In a rover's percussion drill this sliding piece carries the core bit. Measure forward from its rear face. A 12 mm spindle enters it by 16 mm and turns it through a 4 × 20 mm cross pin at 12 mm, with up to 1.9 N m. An 18 mm spring pushes the rear face with up to 47 N. Twice a turn a fixed cam ring, of 14 to 19 mm radius, draws the piece back 13 mm by two 8 × 3 mm ball bearings with 4 mm bores, whose axes lie at 3.7 mm, and lets go. With no rock, it must land on the cam's plate at 8 mm, whose bore is 21 mm. A 12 mm bush guides it from 62 to 72 mm. The bit's 8 mm shank sits at 69 to 79 mm. Rock cores, 5.8 mm across and up to 8 long, come back through the bit and must fall out sideways. Dry, 462 °C; two a year.

Everything is on one axis, so I turn it from stainless 420, then slot, drill, harden and grind it.

A flange of 26 × 8 mm takes the spring, holds the two 4 mm bearing pins and lands on the cam's plate. At 13 mm radius it passes inside the cam ring. The body is 20 mm, to clear the plate's bore, and the nose is 12 mm for the bush, with a 2 mm wall round the bit.

The rear bore slides on the spindle with 0.04 mm of play and is 30 mm deep, which leaves 0.5 mm when the piece is right back. The pin's slot is 18 mm long, so the 4 mm pin has 14 mm of way for the 13 mm stroke. At 1.9 N m each side of the pin pushes with about 120 N.

Cores come up a 6.8 mm passage, closed at its rear, and leave through a window of 14 × 6.35 mm, open on both sides.

CAD program (CadQuery, mm):

```python
"""Drill quill. Slides on the spindle, whose pin drives it through the slot. The cores come up its nose and leave by the window.
The rear face lies at z = 100, and forward is +z."""

import cadquery as cq

WHEEL_T = 6.35
PRESS = 0.03
SHAFT_D = 12
BUSHES = {"Bush 40": (40, 46, WHEEL_T, 52, 2), "Bush 25": (25, 35, 15, 42, 3), "Bush 15": (15, 20, 6, 24, 2), "Bush 12": (12, 16, 8, 20, 2),
          "Bush 9": (9, 12, 6, 16, 2), "Short bush 9": (9, 12, 3, 16, 2), "Bush 5": (5, 8, 6, 10, 1.5), "Sleeve bush": (12, 16, 23.8, 16, 0),
          "Drive bush 12": (12, 16, 8, 20, 2), "Drive bush 9": (9, 12, 6, 16, 2), "Thrust bush": (28, 35, 15, 42, 3)}
LIP = BUSHES["Bush 12"][4]
STUD_COLLAR = 6
SPRINGS = {"Tension spring": (2.8, 16, 5, 31.5, 28, "closed"), "Gate spring": (2, 14, 20, 68, 84, "hooks"), "Light spring": (0.8, 8, 44, 48, 61, "hooks"),
           "Bolt spring": (1.8, 19, 6, 40, 24, "closed"), "Selector spring": (2, 17, 11, 53.5, 40, "closed"),
           "Trip spring": (7.5, 60, 3.5, 74, 59, "closed"), "Feed spring": (1.6, 18, 16, 90, 50, "closed")}
FOOT_END = 180
BIT_D = 8
BIT_FROM = 169
HAMMER_LIFT = 13
THRUST_FACE = 42
NOSE_FACE = 170
QUILL_END = FOOT_END - 1
QUILL_FROM = THRUST_FACE + LIP + STUD_COLLAR + SPRINGS["Feed spring"][4]
QUILL_FLANGE, QUILL_BODY = (26, 8), 20
LIFTER = (4, 8, 3)
LIFTER_GAP = 0.3
HAMMER_FACE = QUILL_FROM + QUILL_FLANGE[1]
LIFTER_AT = HAMMER_FACE - LIFTER_GAP - LIFTER[1] / 2
FEED_PIN, FEED_SLOT, SPINDLE_END, QUILL_TRAVEL = QUILL_FROM + 12, 4.763, QUILL_FROM + 16, HAMMER_LIFT + 0.5
QUILL_SLOTS = [(FEED_PIN + HAMMER_LIFT / 2, QUILL_TRAVEL + 4.5, FEED_SLOT), (138.5, 14, 6.35)]  # for the pin and for the cores: middle, length, width
CORE_WAY = 6.8

edge = 0.4  # lead-in
room, flange = SPINDLE_END + QUILL_TRAVEL + 0.5, QUILL_FLANGE[0]
shoulder = NOSE_FACE - 11

# Flange, body and nose
part = (
    cq.Workplane("XY", origin=(0, 0, QUILL_FROM))
    .circle(flange / 2).extrude(QUILL_FLANGE[1])
    .faces(">Z").edges().chamfer(edge)
    .faces(">Z").workplane().circle(QUILL_BODY / 2).extrude(shoulder - HAMMER_FACE)
    .faces(">Z").edges().chamfer(edge)
    .faces(">Z").workplane().circle(SHAFT_D / 2).extrude(QUILL_END - shoulder)
)

# Bores for the spindle, and for the bit and the cores
part = (
    part
    .faces("<Z").workplane().hole(SHAFT_D + 0.04, room - QUILL_FROM)
    .faces(">Z").workplane().cboreHole(CORE_WAY, BIT_D - PRESS, QUILL_END - BIT_FROM, depth=QUILL_END - (room + 4))
    .faces("<Z or >Z").edges().chamfer(edge)
)

for at, length, width in QUILL_SLOTS:
    part = part.cut(
        cq.Workplane("YZ", origin=(0, 0, at)).slot2D(length, width, 90).extrude(QUILL_BODY, both=True)
    )

# Cross hole for the lifter
part = part.cut(
    cq.Workplane("XZ", origin=(0, 0, LIFTER_AT)).circle((LIFTER[0] - PRESS) / 2).extrude(flange, both=True)
)

result = part
```
